Design the right-hand front door of a pump cabinet. Datum: x from the cabinet's centreline, z from the floor, y back from the door's face.

The opening runs from x = 0 to 450 and z = 821 to 2029. The frame's stops and the left door's lip lie at y = 20. Weld-on hinge sockets, 13 mm across, sit at x = 442, y = 15, z = 1080 and 1780. Two quarter-turn locks with 22 mm bodies, 20 mm across flats, go at x = 63, z = 876 and 1975.

Motor fans behind draw air through 196 mm intakes centred at z = 1005, x = 218 and x = -32; the left door serves the rest of the second. An air duct, 338 x 140, is fixed behind the door round x = 189, z = 1266, and needs 55 L/s. Fingers must stay out. 600 a year.

The stops at 20 mm set the depth: a pan of 1.52 mm steel, 448 x 1199, with all four edges folded back 20 mm, so that the top, bottom and inner ones land on stops and lip together. The folds stiffen the sheet, and the side one backs the hinge sockets.

For air I use hexagons 5.9 mm across flats with 1.6 mm webs all round. They keep fingers out and leave 30.2/48.8 = 62% open. A 186 mm round field faces the near motor, and a slice of a second one faces the motor that both doors share. A strip 362 x 61 feeds the duct; its open area there of about 0.012 m² passes 55 L/s at under 5 m/s.

The lock holes are 22.5 mm rounds with flats at 20.2, so the bodies cannot turn. A turret punch makes the hexagons before bending and powder coating.

CAD program (CadQuery, mm):

```python
"""Right door. The origin is the middle of its face, at x = 226 from the cabinet's centreline and z = 1425.5 from the floor."""

from math import hypot, sqrt
import cadquery as cq

SKIN = 1.52
WIDTH = 900
DOOR_D = 20
DOOR_GAP = 4
DOOR_Z0 = 826
DOOR_Z1 = 2025
DOOR_W, DOOR_H = (WIDTH - DOOR_GAP) / 2, DOOR_Z1 - DOOR_Z0
DOOR_X, DOOR_Z = (WIDTH - DOOR_W) / 2, (DOOR_Z0 + DOOR_Z1) / 2
HEX_AF, HEX_PITCH, HEX_STEP = 5.9, 7.5, 6.5
VENT_D, STRIP_Z, STRIP_W, STRIP_H, STRIP_X = 186, 1244, 362, 61, 199
LOCK_X, LOCK_Z = 63, (DOOR_Z0 + 50, DOOR_Z1 - 50)
PUMP_X = (-282, -32, 218)
Z_PUMP = 1005


def channel(w, length, depth, t=SKIN):
    """Sheet bent to a U along z, with its face on y = 0 and flanges toward +y; inside radii are t."""
    outside = cq.Workplane("XY").box(w, depth, length, centered=(True, False, True)).edges("|Z and <Y").fillet(2 * t)
    inside = (
        cq.Workplane("XY", origin=(0, t, 0))
        .box(w - 2 * t, depth, length + 2, centered=(True, False, True))
        .edges("|Z and <Y")
        .fillet(t)
    )
    return outside.cut(inside)


def pan(w, h, depth, t=SKIN):
    """A panel with its face on y = 0 and four flanges toward +y, open at the corners."""
    upright = channel(w, h - 4 * t, depth, t)
    across = channel(h, w - 4 * t, depth, t).rotate((0, 0, 0), (0, 1, 0), 90)
    return upright.union(across)


def honeycomb(x, z, w, h, disc=False):
    """Middles of the hexagons that fill a rectangle or a disc."""
    columns, rows = int((w - HEX_AF) / HEX_STEP) + 1, int((h - HEX_AF) / HEX_PITCH * 2) + 1
    cells = [((i - (columns - 1) / 2) * HEX_STEP, (k - (rows - 1) / 2) * HEX_PITCH / 2) for i in range(columns) for k in range(i % 2, rows, 2)]
    return [(x + a, z + b) for a, b in cells if not disc or hypot(a, b) < (w - HEX_AF) / 2]


def door_vents():
    """The strip, and this door's share of the round vents in front of the motors' fans."""
    cells = honeycomb(STRIP_X, STRIP_Z, STRIP_W, STRIP_H)
    cells += [c for x in PUMP_X for c in honeycomb(x, Z_PUMP, VENT_D, VENT_D, disc=True)]
    return [(x - DOOR_X, z - DOOR_Z) for x, z in cells if x > 18]


# the usual quarter-turn cut-out
locks = cq.Workplane("XZ").pushPoints([(LOCK_X - DOOR_X, z - DOOR_Z) for z in LOCK_Z])
lock_holes = (
    locks.circle(22.5 / 2).extrude(2 * SKIN, both=True)
    .intersect(locks.rect(20.2, 20.2).extrude(2 * SKIN, both=True))
)

hexagon = cq.Workplane("XY").polygon(6, 2 * HEX_AF / sqrt(3)).extrude(2 * SKIN, both=True).val()
vents = cq.Workplane("XZ").pushPoints(door_vents()).eachpoint(lambda loc: hexagon.moved(loc), True)

result = pan(DOOR_W, DOOR_H, DOOR_D).cut(lock_holes).cut(vents)
```
